Two thin sensor sheaths stand in a fast gas stream and are lifted out by hand once a year. They need protection from knocks that still lets the gas sweep them. Sizes are from the guard's upper end.

- It is welded to a plug 18 mm across, with a spigot 13.8 mm across that enters 2 mm.
- Sheaths: 4 mm across, 3.5 mm either side of the axis, side by side to the flow. Their tips lie 22 mm down.
- The whole probe passes an 18.5 mm hole.
- The far wall of the pipe is 66 mm down.
- Drag: up to 15 N, spread along the length.
- Dry gas at up to 16 bar, -40 to 220 °C.
- 2,000 a year.

Seamless 18 x 14 tube in 316L already has the right outside for the 18.5 hole and the right bore for the plug's spigot. It is sawn to 48 mm, and a single window milled through both walls does the rest.

The window is 12 mm wide. The two sheaths together span 11 mm, so between its round ends the gas sees all of their width, while the tube left on each side shields them from sideways knocks. It is 40 mm long with round ends, as the cutter leaves them. It starts 4 mm below the top, which keeps 2 mm of whole tube between spigot and window, and runs 22 mm past the tips.

A closed 4 mm rim joins the two sides at the bottom, 26 mm beyond the tips, and touches first when the probe is set down. Drag of 15 N at 22 mm bends the two sides by 330 N mm; over about 75 mm³ that is 4.4 MPa.

The part in FreeCAD (millimetres):

```python
"""Guard, drawn upward from its lower end at z = 0; the upper end, the brief's datum, is at z = 48.

GUARD_END and PLUG_Z are the heights of its two ends from the pipe's axis.
"""

import FreeCAD as App
import Part
from FreeCAD import Vector

PROBE_D, PROBE_BORE = 18, 14
GUARD_END, WINDOW_W, WINDOW_L, WINDOW_RIM = -32, 12, 40, 4
PLUG_Z = 16


def ring(outside, inside, height):
    piece = Part.makeCylinder(outside / 2, height)
    return piece.cut(Part.makeCylinder(inside / 2, height))


guard = ring(PROBE_D, PROBE_BORE, PLUG_Z - GUARD_END)

r = WINDOW_W / 2
bottom, top = WINDOW_RIM, WINDOW_RIM + WINDOW_L
y = -PROBE_D
p1 = Vector(-r, y, bottom + r)
p2 = Vector(r, y, bottom + r)
p3 = Vector(r, y, top - r)
p4 = Vector(-r, y, top - r)
slot = Part.Wire([
    Part.Arc(p1, Vector(0, y, bottom), p2).toShape(),
    Part.LineSegment(p2, p3).toShape(),
    Part.Arc(p3, Vector(0, y, top), p4).toShape(),
    Part.LineSegment(p4, p1).toShape(),
])
window = Part.Face(slot).extrude(Vector(0, 2 * PROBE_D, 0))
guard = guard.cut(window)

result = guard
Part.show(result)
```
